- Boxes carried by a robot stand against its plastic mast and rub on it. This panel takes the wear.
- Datum: mast's middle for x, floor for z.
- Room: 811 mm from the mast's front face to the end stop opposite. Boxes are up to 800 long.
- The panel also hides a service opening, x = ±100, z = 880 to 1147, and two seams of the mast at z = 825 and 1161.
- Box undersides are at z = 583 with the deck down. The deck lifts them by 200 mm, to z = 783, so boxes slide up and down along the panel.
- Bosses for 3.5 mm tapping screws at x = ±81, z = 628 and 858. Holders grip the lower edge at z = 586 and the top corners.
- When the robot brakes in reverse at 1.5 m/s², 175 kg leans on the panel with up to 260 N.
- 50 a year, removable from the front.

Only 11 mm is left beyond an 800 mm load, and panel and screw heads must share it with the load's play. A 3 mm plate with flush screws uses 3 mm, which leaves 8 mm. Heads 3 mm proud would leave only 5 mm.

The plate is 5052 aluminium, laser-cut and powder coated. It resists the rub of box edges better than printed plastic, and 3 mm spans the 200 mm service opening without support.

It is 290 x 609 mm with 20 mm corner radii, and runs from z = 586 to 1195. That starts just above the boxes' undersides and covers the service opening and both seams.

Four 4 mm holes take countersunk 3.5 mm tapping screws. All are in the lower half, since the top corners and lower edge are gripped by their holders.

The holes are countersunk at 90 degrees to 8.2 mm across, 2.1 mm deep, so that the screws lie flush. Pan heads in plain holes would stand 3 mm proud where the boxes slide. A flat box end would bear on them instead of the plate, and a box's rim or lower edge could catch on one as the deck comes down.

The holders at the lower edge stand 2 mm proud of the plate and end at z = 590 in a 1 mm ledge, on which a box that slides down the plate can land. Their designer is asked to bevel them, from 2 mm proud at z = 586 to 0.5 mm at z = 590, so that the box rides over them. It has 6 mm of play left there.

A field of 23 dots, an oval and a line are milled 0.4 mm deep into the face. They are too shallow to catch a box.

The part in build123d (millimetres):

```python
"""Mast panel. Takes the rub of the bins."""

from build123d import *

MAST_PANEL, MAST_PANEL_Z, MAST_PANEL_T = (290, 609), 890.5, 3
MAST_PANEL_SCREWS = [(x, z) for z in (628, 858) for x in (-81, 81)]
DOT_D, DOT_PITCH, DOT_Z, OVAL, OVAL_Z, DOT_DEPTH = 21, (33, 38), 760, (110, 38), 632, 0.4
PANEL_SEAM, PANEL_SEAM_Z = (230, 2), 868
SINK_D = 8.2  # countersink for a 3.5 mm tapping screw
CUT = Mode.SUBTRACT
AXES = {"x": Vector(1, 0, 0), "y": Vector(0, 1, 0), "z": Vector(0, 0, 1)}


def across(axis, at):
    return {"x": Plane.YZ.offset(at), "y": Plane.XZ.offset(-at), "z": Plane.XY.offset(at)}[axis]


def outline(corners):
    """A sketch through corners (u, v) or (u, v, radius)."""
    with BuildSketch() as sketch:
        Polygon(*[corner[:2] for corner in corners], align=None)
        for u, v, radius in (corner for corner in corners if len(corner) == 3 and corner[2]):
            fillet(sketch.vertices().sort_by_distance((u, v, 0))[0], radius)
    return sketch.sketch


def rect(u0, u1, v0, v1, radius=0):
    return [(u0, v0, radius), (u1, v0, radius), (u1, v1, radius), (u0, v1, radius)]


def centred(size, at=(0, 0), radius=0):
    return rect(at[0] - size[0] / 2, at[0] + size[0] / 2, at[1] - size[1] / 2, at[1] + size[1] / 2, radius)


def slot(length, width, at=(0, 0), angle=0):
    with BuildSketch() as sketch:
        with Locations(at):
            SlotOverall(length, width, rotation=angle)
    return sketch.sketch


def prism(axis, start, end, shape, mode=Mode.ADD):
    """Extrudes a sketch, or an outline's corners, along an axis from start to end."""
    sketch = outline(shape) if isinstance(shape, list) else shape
    extrude(across(axis, start) * sketch, abs(end - start), dir=AXES[axis] * (1 if end > start else -1), mode=mode)


def rounds(axis, start, end, d, centres=((0, 0),), mode=Mode.ADD):
    with BuildSketch() as sketch:
        with Locations(*centres):
            Circle(d / 2)
    prism(axis, start, end, sketch.sketch, mode)


def holes(axis, start, end, d, centres=((0, 0),)):
    rounds(axis, start, end, d, centres, CUT)


DOTS = [(column * DOT_PITCH[0], DOT_Z + (row + column % 2 / 2) * DOT_PITCH[1]) for column in range(-2, 3) for row in range(-2, 3 - column % 2)]

with BuildPart() as panel:
    prism("y", -MAST_PANEL_T, 0, centred(MAST_PANEL, (0, MAST_PANEL_Z), 20))
    holes("y", -MAST_PANEL_T, DOT_DEPTH - MAST_PANEL_T, DOT_D, DOTS)
    prism("y", -MAST_PANEL_T, DOT_DEPTH - MAST_PANEL_T, slot(*OVAL, (0, OVAL_Z)), CUT)
    prism("y", -MAST_PANEL_T, DOT_DEPTH - MAST_PANEL_T, slot(*PANEL_SEAM, (0, PANEL_SEAM_Z)), CUT)
    holes("y", -MAST_PANEL_T, 0, 4, MAST_PANEL_SCREWS)
    for x, z in MAST_PANEL_SCREWS:  # 90 degrees, so that the heads lie flush and no box catches on them
        add(Solid.make_cone(SINK_D / 2, 0, SINK_D / 2, Plane((x, -MAST_PANEL_T, z), z_dir=(0, 1, 0))), mode=CUT)

result = panel.part
```
